A crankshaft turns in two ball bearings inside a bored column. This part keeps their outer rings from moving or creeping round. Distances are from the column's end face and the shaft's axis.
- The end bearing is 40 mm outside and stands 0.1 mm proud of the face. A sleeve passes the pressure on to the other bearing, which rests on a lip.
- The inner ring, 24.4 mm across, turns, as does a circlip 21 mm across and 1 mm thick in front of it. Neither may be touched.
- The column is 60 mm wide and has four M4 threads on a square of 42 mm.
- A belt pulley 76 mm across turns 7 mm in front of the face.
- In transport a 2 g knock on the shaft, about 1.5 kg with its fittings, pushes outwards with 1.5 x 2 x 9.81 = 29 N.
- It works dry, at room temperature.
- 300 a year are needed.

The job is to press on a narrow ring and stay out of the pulley's way. A flat steel plate does it, cut by laser, tumbled and zinc-plated.

The hole is 34 mm. That leaves a 3 mm wide band on the outer ring and nearly 5 mm all round the turning inner ring; the circlip turns inside the hole. Since the bearing stands proud, the plate meets the ring before the column, and the four screws nip both bearings through the sleeve.

Thickness is limited by the pulley. With 3 mm of plate and button heads of 2.2 mm, the stack ends 0.1 + 3 + 2.2 = 5.3 mm from the face and leaves 1.7 mm. A 5 mm plate would put the heads into the pulley. The 29 N knock is slight for four M4 screws.

The outline is 56 mm square with 7 mm corners. It stays 2 mm inside the column's sides and keeps 4.7 mm of metal outside the 4.5 mm screw holes.

CAD program (build123d, mm):

```python
"""Bearing retainer."""

from build123d import *

UP = (0, 0, 1)
SIDES = (-1, 1)
CLEAR = {3: 3.4, 4: 4.5, 5: 5.5, 6: 6.6}


def grid(across, along, x=0, y=0):
    return [(x + i * across / 2, y + j * along / 2) for j in SIDES for i in SIDES]


LIP_D = 34
RETAINER_SCREWS = grid(42, 42)
RETAINER_T = 3


def at(point, way, across=None):
    return Plane(point, x_dir=across, z_dir=way).location


def holes(points, d, deep, way=UP):
    """Holes in the piece in hand, to that depth on both sides of each point."""
    with Locations(*[at(p, way) for p in points]):
        Cylinder(d / 2, 2 * deep, mode=Mode.SUBTRACT)


with BuildPart() as retainer:
    with BuildSketch():
        RectangleRounded(56, 56, 7)
        Circle(LIP_D / 2, mode=Mode.SUBTRACT)
    extrude(amount=RETAINER_T)
    holes(RETAINER_SCREWS, CLEAR[4], RETAINER_T)

result = retainer.part
```
